- One a cell, 40 a year: the removable inner skin of an enclosure's corner column, hiding a mast and its cables from the robot's side.
- Datum: the column's outer corner, with x and y along the two outer faces; z from the floor.
- Column lips: flat from 501 to 519 mm along each face, their inner side 70 mm in. M4 threads at 510 mm, z = 560, 1,000, 1,440 and 1,880.
- Wall panels begin at 526 mm and must stay removable. From z = 40 to 480 they carry cable ducts, which begin at 527 mm and reach 170 mm in from the outer face.
- Inside, two deck plates reach out to x = 492 and y = 492 mm, cut off by the diagonal from (492, 180) to (180, 492).
- A 60 mm square mast stands at (337, 285), turned 5° from that diagonal.
- Height to close: from z = 130 to the upper deck at 1,950.
- No load but its own weight and a knock in passing.

The liner only has to cover, and a fitter must be able to take it off for the cables. I fold it from 2 mm S235 with four bends and powder coat it.

Its section follows what it hides. A 23 mm lip lies on each column lip and ends 7 mm short of the wall panel. From there it turns inward at 496 mm, which clears the decks' sides by 2 mm, and crosses the corner on a 444 mm wide diagonal. That face passes the mast with about 5 mm to spare, so the cell loses as little floor as possible. The diagonal's corners lie at 182 mm, 2 mm deeper than the decks' own. At 180 mm the face would clear the decks' diagonal edges by only 0.8 mm, less than folding and welding can hold; at 182 mm it has about 2 mm there too.

It is 1,820 mm long, from z = 130 to 1,950. Four 4.5 mm holes in each lip take M4 screws, driven from inside the cell into the threads already in the column. The ducts on the wall panels keep the liner from coming straight out: with the screws removed, the fitter tips its top 50 mm into the cell, lifts it 360 mm and takes it out above them. The bends have a 5 mm inside radius and stiffen the long edges.

The part in build123d (millimetres):

```python
"""Column liner."""

from build123d import *

def grid(us, vs):
    return [(u, v) for u in us for v in vs]


def spaced(first, last, count):
    return [first + (last - first) * k / (count - 1) for k in range(count)]


CLEAR = {3: 3.4, 4: 4.5, 5: 5.5, 6: 6.6, 8: 9, 10: 11, 12: 13.5, 16: 17.5}  # ISO 273 medium
CELL = 4100
PANEL = 762
RIB = 70
SHEET = 2
WALL_BEND = 5
CORNER = CELL / 2 - 2 * PANEL
COLUMN_LOW = 130
DECK_TOP = 1950
LINER_SIDE, LINER_FRONT, LINER_HOLES = CORNER - 30, 182, grid((CORNER - 16,), spaced(560, 1880, 4))  # the front's corners lie 2 deeper than the decks', to clear their diagonal edges
WAY = {"+X": Vector(1, 0, 0), "+Y": Vector(0, 1, 0), "+Z": Vector(0, 0, 1), "-X": Vector(-1, 0, 0), "-Y": Vector(0, -1, 0), "-Z": Vector(0, 0, -1)}
CUT = Mode.SUBTRACT


def across(axis, at):
    """The sketch plane across an axis; its coordinates are the other two, in the order x, y, z."""
    return {"X": Plane.YZ.offset(at), "Y": Plane.XZ.offset(-at), "Z": Plane.XY.offset(at)}[axis[-1]]


def disc(d, spots=((0, 0),)):
    with BuildSketch() as sketch:
        with Locations(*spots):
            Circle(d / 2)
    return sketch.sketch


def poly(points, r=0, c=0):
    area = sum(a[0] * b[1] - b[0] * a[1] for a, b in zip(points, [*points[1:], points[0]]))
    with BuildSketch() as sketch:
        Polygon(*(points if area > 0 else points[::-1]), align=None)
        if c:
            chamfer(sketch.vertices(), c)
        if r:
            fillet(sketch.vertices(), r)
    return sketch.sketch


def pad(axis, start, end, outline, mode=Mode.ADD):
    extrude(across(axis, min(start, end)) * outline, abs(end - start), dir=WAY["+" + axis], mode=mode)


def shifted(points, by, closed=False):
    """The polyline moved to its left."""
    p = [Vector(*q) for q in points]
    lefts = [Vector(0, 0, 1).cross(b - a).normalized() for a, b in zip(p, p[1:] + p[:closed])]
    pairs = zip([lefts[-1], *lefts], lefts) if closed else zip([lefts[0], *lefts], [*lefts, lefts[-1]])
    return [tuple(q + (m + n) * (by / (1 + m.dot(n))))[:2] for q, (m, n) in zip(p, pairs)]


def strip(points, t, radius=None):
    """Section of a bent sheet that lies t to the left of the polyline; the inside radius is one thickness unless it is given."""
    far, p = shifted(points, t), [Vector(*q) for q in points]
    with BuildSketch() as sketch:
        add(poly([*points, *far[::-1]]))
        for k in range(1, len(p) - 1):
            inside = (p[k] - p[k - 1]).cross(p[k + 1] - p[k]).Z * t < 0
            for corner, outer in ((p[k], not inside), (Vector(*far[k]), inside)):
                fillet(min(sketch.vertices(), key=lambda v: (Vector(v) - corner).length), (radius or abs(t)) + outer * abs(t))
    return sketch.sketch


half = [(CORNER - 7, RIB + SHEET), (LINER_SIDE, RIB + SHEET), (LINER_SIDE, LINER_FRONT)]
with BuildPart() as part:
    pad("Z", COLUMN_LOW, DECK_TOP, strip(half + [p[::-1] for p in half[::-1]], SHEET, WALL_BEND))
    for axis in "XY":
        pad(axis, RIB, RIB + SHEET, disc(CLEAR[4], LINER_HOLES), CUT)

result = part.part
```
